- Holds a sheet-steel cable-chain bracket 60 mm in front of a gantry's carriage plate.
- Carriage plate: aluminium, 20 mm thick, can be tapped. Datum: the centre of the area free for this part, 105 mm wide and 110 mm high. Seen from the front, the plate ends 40 mm left of the datum. Two M8 screws, their heads sunk in 14 mm counterbores, lie 11.5 mm below the datum, 17.5 mm to its left and 27.5 mm to its right.
- Bracket: flat 3 mm sheet lying on the part's front face.
- Load: chains, cables and bracket weigh about 15 kg. In an emergency stop they push sideways with 150 N, 300 mm above the datum.
- A sensor box, 78 x 50 mm, sits on the upper end. Its two M5 screws are 30 mm apart, in line from the carriage plate toward the bracket, and reach 10 mm in.
- Needed: 60 a year.

The sideways push makes a twisting moment of 150 N x 0.3 m = 45 N m. A solid block takes that without any joint of its own, where a folded spacer would need welds and could flex.

I use 6061 bar, 80 x 100 mm and 60 mm thick, finished and drilled on the mill. Aluminium keeps a solid block light, about 1.3 kg, on a part that is accelerated all day.

Four 6.6 mm holes run right through, on 50 x 64 mm. Long M6 screws clamp bracket, block and plate together, so the block needs no threads for the main load. The holes lie 41 mm from the centre, so each screw's clamping has to resist only about 280 N of the twist.

The upper end has two M5 threads, 12 mm deep, for the sensor box.

CAD program (OpenSCAD, mm):

```openscad
// Bracket post, drawn lying on its back: the origin is the datum on the carriage plate, y runs up and z runs out to the bracket.

$fn = 96;

SIDES = [-1, 1];
PITCH = [[4, 0.7], [5, 0.8], [6, 1], [8, 1.25], [10, 1.5], [12, 1.75], [16, 2]];  // ISO coarse threads
CLEAR = [[4, 4.5], [5, 5.5], [6, 6.6], [8, 9], [10, 11], [12, 13.5], [16, 17.5]];  // ISO 273 clearance holes
POST_BLOCK = [80, 100, 60];
POST_SCREW = [25, 32];
HUB_SCREW = 15;
eps = 0.01;

module slab(length, width, z0, z1) {
    translate([-length / 2, -width / 2, z0])
        cube([length, width, z1 - z0]);
}

// A through hole, down from the origin.
module hole(d, depth) {
    translate([0, 0, -depth - eps])
        cylinder(d = d, h = depth + 2 * eps);
}

// A thread, and under it three pitches of its core hole with the drill's point.
module tapped_blind(m, depth) {
    pitch = lookup(m, PITCH);
    core = round((m - pitch + 0.01) * 10) / 10;
    floor_z = -depth - 3 * pitch;
    rotate_extrude()
        polygon([
            [0, eps], [m / 2, eps], [m / 2, -depth], [core / 2, -depth],
            [core / 2, floor_z], [0, floor_z - 0.3 * core]
        ]);
}

module post() {
    w = POST_BLOCK[0];
    h = POST_BLOCK[1];
    t = POST_BLOCK[2];
    difference() {
        slab(w, h, 0, t);
        for (i = SIDES, j = SIDES)
            translate([i * POST_SCREW[0], j * POST_SCREW[1], t])
                hole(lookup(6, CLEAR), t);
        for (s = SIDES)
            translate([0, h / 2, t / 2 + s * HUB_SCREW])
                rotate([-90, 0, 0])
                    tapped_blind(5, 12);
    }
}

post();
```
